A row of data sockets lies in a recess 102 mm wide and 23.5 mm high in an instrument's wall, and needs a dust cover that cannot be lost. The cover runs up and down in a track 3 mm deep and 49.5 mm long, with the recess at one end of it, between two rails whose lips are 102 mm apart. The rails are separate parts, cemented in after the cover is laid in the track. Under the lips, slots 1.6 mm high reach out to 110.4 mm across and are 46.5 mm long. Each slot's side has notches 0.72 mm deep with 20° flanks, at 5.9 and 17.6 mm to either side of its middle. The cover must clear the recess fully, stay where it is put, and move by one thumb, gloved or not, with less than 6 N. It should lie about flush with the wall. It works from -20 to +50 °C, and 3,000 are needed a year.

The rails already guide the cover, so one PC-ABS moulding can be panel, runner and spring. The panel is 101.6 x 26 mm and 2.8 mm thick, flush in the 3 mm track with 0.2 mm of play behind it. Tabs 1.2 mm thick run under the lips. They are 23 mm long in 46.5 mm slots, which gives 23.5 mm of travel and clears the recess.

Each tab carries a spring arm 2.5 mm wide, with its bump 14.7 mm from the root. Pressing the bump in by 0.7 mm takes 3 x 2300 x 1.56 x 0.7 / 14.7³ = 2.4 N. On 20° ramps with friction of 0.3, the two arms need about 3.5 N together. They are mirror images, so both let go at once and the door does not skew.

A dish 49 mm long and 1.8 mm deep takes the thumb; the ridge across it gives a glove something to push.

The model, in FreeCAD:

```python
"""Data door."""

from math import radians, tan
import FreeCAD as App
import Part
from FreeCAD import Vector

DRAFT = 1
TONGUE = 69
SILL = 19.5
DATA_W = 102
RAIL_W = 6
RAIL_L = TONGUE - SILL
RAIL_WEB = 1.8
RAIL_END = 1.5
DOOR_H, DOOR_T, DOOR_PLAY, DISH_L, DISH_W, DISH_DEEP = 26, 2.8, 0.2, 49, 12, 1.8
DOOR_TRAVEL = RAIL_L - DOOR_H
TAB_T, ARM_W, ARM_L, ARM_GAP, DETENT, DETENT_RAMP, DETENT_AT = 1.2, 2.5, 17.6, 1.5, 0.7, 20, DOOR_TRAVEL / 4


def tab_edge(width):
    return width / 2 + RAIL_W - RAIL_WEB - DOOR_PLAY


def detent(x, y, high):
    """A bump with gentle ramps, which stands on the line x and points along +x."""
    foot = 0.3 + high / tan(radians(DETENT_RAMP))
    return [Vector(x, y - foot), Vector(x + high, y - 0.3), Vector(x + high, y + 0.3), Vector(x, y + foot)]


width = DATA_W

edge, radius = tab_edge(width), (DISH_W**2 / 4 + DISH_DEEP**2) / (2 * DISH_DEEP)
door_w = width - 2 * DOOR_PLAY
door = Part.makeBox(door_w, DOOR_H, DOOR_T, Vector(-door_w / 2, -DOOR_H / 2, 0))

# Tabs under the rails, each with a detent on a spring arm; they are mirrored, so that both let go together
arm_gap = Part.makeBox(ARM_GAP, ARM_L + 1, TAB_T, Vector(edge - ARM_W - ARM_GAP, -ARM_L / 2, 0))
arm_gap = arm_gap.makeFillet(0.6, [e for e in arm_gap.Edges if e.BoundBox.ZLength > TAB_T / 2])
arm_end = Part.makeBox(2 * ARM_W, 1, TAB_T, Vector(edge - ARM_GAP / 2 - ARM_W, ARM_L / 2, 0))
points = detent(edge, DETENT_AT, DOOR_PLAY + DETENT)
bump = Part.Face(Part.makePolygon(points + points[:1])).extrude(Vector(0, 0, TAB_T))
tab_h = DOOR_H - 2 * RAIL_END
tab = Part.makeBox(edge, tab_h, TAB_T, Vector(0, -tab_h / 2, 0)).cut(arm_gap).cut(arm_end).fuse(bump)
door = door.multiFuse([tab, tab.mirror(Vector(0, 0, 0), Vector(1, 0, 0))]).removeSplitter()

# Thumb dish, with its ridge
axis_z = DOOR_T + radius - DISH_DEEP
start, end = Vector(-DISH_L / 2, 0, DOOR_T), Vector(DISH_L / 2, 0, DOOR_T)
arc = Part.Arc(start, Vector(0, 0, DOOR_T - DISH_DEEP), end).toShape()
sides = Part.makePolygon([end, Vector(DISH_L / 2, 0, axis_z), Vector(-DISH_L / 2, 0, axis_z), start])
dish = Part.Face(Part.Wire([arc] + sides.Edges)).revolve(Vector(0, 0, axis_z), Vector(1, 0, 0), 360)

# The corner centres stay in place as the ridge narrows, only the radius shrinks
x, y = (DISH_L + 0.6) / 2 - 0.8, 1.7 / 2 - 0.8
ridge_h = DOOR_T + 0.1
core = Part.makePolygon(
    [Vector(-x, -y, 0.5), Vector(x, -y, 0.5), Vector(x, y, 0.5), Vector(-x, y, 0.5), Vector(-x, -y, 0.5)]
)
foot = core.makeOffset2D(0.8)
top = core.makeOffset2D(0.8 - ridge_h * tan(radians(DRAFT))).translated(Vector(0, 0, ridge_h))
ridge = Part.makeLoft([foot, top], True, True)
ridge = ridge.makeFillet(0.5, [e for e in ridge.Edges if e.BoundBox.ZMin > 0.5 + ridge_h - 0.01])
door = door.cut(dish).fuse(ridge).removeSplitter()

result = door
Part.show(result)
```
